One part per breaker pole must turn a lever's swing into a straight lift, press the contacts shut through a spring, and jerk them open. We build 1500 a year.

Heights are from the pull rod's cross pin, breaker open. The rod's foot is 30.9 in diameter, with its underside at -10; the pin is 10 × 45 with 1 mm chamfers. Under the foot goes a spring, 30 outside, fitted at 48 long. It gives 1.24 kN, and 2.0 kN after another 3.6 of travel.

The lever is 15.9 thick. Its round nose, radius 16, is centred at -78.3 on a 12 × 35 pin and rises 14.6, drifting 0.5 sideways. On closing it overswings to 15.1 before it settles. The nose should push and the pin pull.

A fixed bush, bore 48.1, guides from -19 to 17. The rod's skirt closes the room at 21. On opening, the cross pin is struck with an estimated 20 kN.

The part is a cup above and a fork below. It is turned and bored from C45, then milled; C45 can be hardened locally where the pin is struck.

**Cup.** It is 47.9 in diameter for the bush. A 31 mm bore holds spring and foot, with its floor at -58, so the spring is 48 long.

**Cross pin slots.** They are 10.2 wide and 15.2 long. The spring holds the pin at their upper end; the closed breaker uses 3.6 of the 5.2 play, but the overswing takes 4.1 and leaves 1.1 for adjustment. Each side bears on 6 mm of pin, 120 mm² in all, so 20 kN gives 167 MPa. Repeated blows would dent soft steel, so these slots are induction hardened.

**Fork.** A 17 mm gap takes the lever, and the nose lifts on its roof. The pin's slots are 12.4 high, so the pin stays unloaded on closing, and 14.4 long for the sideways drift. The fork is 38 in diameter, enough to cover the 35 mm pin.

The rim at 12 keeps 5.4 from the skirt when closed, and 4.9 during the overswing.

The part in FreeCAD (millimetres):

```python
"""Pusher. A forked cup that lifts the pull rod through the contact spring and pulls it down by the cross pin.
The hardened ends of its slots strike that pin with up to 20 kN, on 120 mm2.
Here z counts from the panel's floor, so the cross pin, the brief's zero, lies at z = 986."""

import math
import FreeCAD as App
import Part
from FreeCAD import Vector


def polar(centre, radius, degrees):
    return (centre[0] + radius * math.cos(math.radians(degrees)), centre[1] + radius * math.sin(math.radians(degrees)))


ROD_FOOT_Z = (976, 1002)
ROD_PIN = (10, 45)
ROD_PIN_Z = 986
PUSHER_D, PUSHER_Z, WIPE_SPRING = 48, (893, 998), (18, 30, 48)
FORK_D, FORK_TOP, FORK_GAP, FORK_SLOT = 38, 945, 17, (14.4, 12.4)
WIPE_SLOT, WIPE_SLOT_Z = (ROD_PIN[0] + 5.2, ROD_PIN[0] + 0.2), ROD_PIN_Z - 2.6
MAIN_SHAFT = (320, 915)
MAIN_SWING = 14
POLE_PIN = polar(MAIN_SHAFT, 60, -MAIN_SWING / 2)
POLE_NOSE = 16
X, Y, Z = Vector(1, 0, 0), Vector(0, 1, 0), Vector(0, 0, 1)


def slot(length, width, centre, along, across, way):
    """A round-ended slot of overall length, extruded by way from the centre of its first face."""
    reach, side, tip = along * ((length - width) / 2), across * (width / 2), along * (length / 2)
    a, b = centre - reach - side, centre + reach - side
    c, d = centre + reach + side, centre - reach + side
    edges = [
        Part.LineSegment(a, b).toShape(),
        Part.Arc(b, centre + tip, c).toShape(),
        Part.LineSegment(c, d).toShape(),
        Part.Arc(d, centre - tip, a).toShape(),
    ]
    return Part.Face(Part.Wire(edges)).extrude(way)


(bottom, top), r, fork = PUSHER_Z, PUSHER_D / 2 - 0.04, FORK_D / 2

part = Part.makeCylinder(fork, FORK_TOP - bottom, Vector(0, 0, bottom))
part = part.multiFuse([
    Part.makeCone(fork, r, 5, Vector(0, 0, FORK_TOP)),
    Part.makeCylinder(r, top - FORK_TOP - 5, Vector(0, 0, FORK_TOP + 5)),
]).removeSplitter()
rims = [e for e in part.Edges if min(abs(e.CenterOfMass.z - bottom), abs(e.CenterOfMass.z - top)) < 1e-4]
part = part.makeFillet(1, rims)

spring_floor = ROD_FOOT_Z[0] - WIPE_SPRING[2]
part = part.cut(Part.makeCylinder((WIPE_SPRING[1] + 1) / 2, top - spring_floor, Vector(0, 0, spring_floor)))
part = part.cut(Part.makeBox(FORK_GAP, 2 * PUSHER_D, POLE_PIN[1] + POLE_NOSE - bottom,
                             Vector(-FORK_GAP / 2, -PUSHER_D, bottom)))
part = part.cut(slot(*FORK_SLOT, Vector(-PUSHER_D, 0, POLE_PIN[1]), Y, Z, X * (2 * PUSHER_D)))
part = part.cut(slot(*WIPE_SLOT, Vector(0, -PUSHER_D, WIPE_SLOT_Z), Z, X, Y * (2 * PUSHER_D)))

result = part.removeSplitter()
Part.show(result)
```
